This piece joins the two front corners of a spraying drone's frame, and we need 600 a year. Each corner has a spigot 35 mm deep, 65 mm high and 55 mm long that enters the piece and is bonded there; the corners' shoulders are 190 mm apart. M5 threads in the spigots' front faces lie 14 and 42 mm from each shoulder, 22 mm above and below mid-height. Each spigot is open from top to bottom, between front and rear walls 7 mm thick and a 4 mm wall at its tip. The same screws hold an electronics tray on the front.

Measured from the middle, a power bus on the rear takes two M5 bolts from the front, at mid-height and 20 mm to each side. A nose cover sits 35 mm above mid-height, with M4 screws 67 mm to each side that need threads here. At full thrust the piece is bent by 447 N m, as a beam loaded from above. It gets wet with spray.

The piece is a short beam that has to be hollow for the spigots, and its section is the same all along. So I saw it from 6063-T6 box section, 190 mm long, and drill it in a jig. The cover's seat makes it 70 mm high. With 2 mm walls the inside is 66 mm high and, at 40 mm outside, 36 mm deep, so epoxy fills half a millimetre above and below each spigot, and 1 mm in all between front and rear.

The section modulus is about 8,000 mm³, so 447 N m gives 56 MPa, a third of the yield. The eight holes for the spigot screws go through the front wall only. The bus bolts clamp the rear wall alone: it has 5.5 mm holes, and 11 mm holes in front let the heads through, so tightening can't squeeze the box. Two 6 mm holes in the top take M4 rivet nuts, as a 2 mm wall is too thin to tap. The nuts reach 10 mm down into the spigots' openings, which are 21 mm wide, so they are set only once the spigots are in: the tip walls couldn't pass them. The piece is tumbled and anodised.

CAD program (CadQuery, mm):

```python
"""Front cross member."""

import cadquery as cq

BEAM_W, BEAM_H, BEAM_WALL, BEAM_R = 40, 70, 2, 2
CROSS_END = 95
SPIGOT_BOLTS = (14, 42)
SPIGOT_BOLT_Z = 22
COVER_SCREW_X, BUS_SCREW_X = 67, 20
CLEAR = {3: 3.4, 4: 4.5, 5: 5.5, 6: 6.6, 8: 9}
ACCESS = 11  # lets a screw's head through

stations = [(end * (CROSS_END - back), z * SPIGOT_BOLT_Z) for end in (-1, 1) for back in SPIGOT_BOLTS for z in (-1, 1)]
bus_screws = [(x, 0) for x in (-BUS_SCREW_X, BUS_SCREW_X)]
cover_screws = [(x, 0) for x in (-COVER_SCREW_X, COVER_SCREW_X)]

outer_wall = cq.Workplane("XZ", origin=(0, -BEAM_W / 2, 0))
inner_wall = cq.Workplane("XZ", origin=(0, BEAM_W / 2, 0))
top_wall = cq.Workplane("XY", origin=(0, 0, BEAM_H / 2))

member = (
    cq.Workplane("XY")
    .box(2 * CROSS_END, BEAM_W, BEAM_H)
    .edges("|X")
    .fillet(BEAM_R)
    .cut(cq.Workplane("XY").box(2 * CROSS_END, BEAM_W - 2 * BEAM_WALL, BEAM_H - 2 * BEAM_WALL))
    .cut(outer_wall.pushPoints(stations).circle(CLEAR[5] / 2).extrude(-(BEAM_WALL + 1)))
    # For screws in the inner wall, with a hole for their heads in the outer one.
    .cut(inner_wall.pushPoints(bus_screws).circle(CLEAR[5] / 2).extrude(BEAM_WALL + 1))
    .cut(outer_wall.pushPoints(bus_screws).circle(ACCESS / 2).extrude(-(BEAM_WALL + 1)))
    .cut(top_wall.pushPoints(cover_screws).circle(6 / 2).extrude(-3))
)

result = member
```
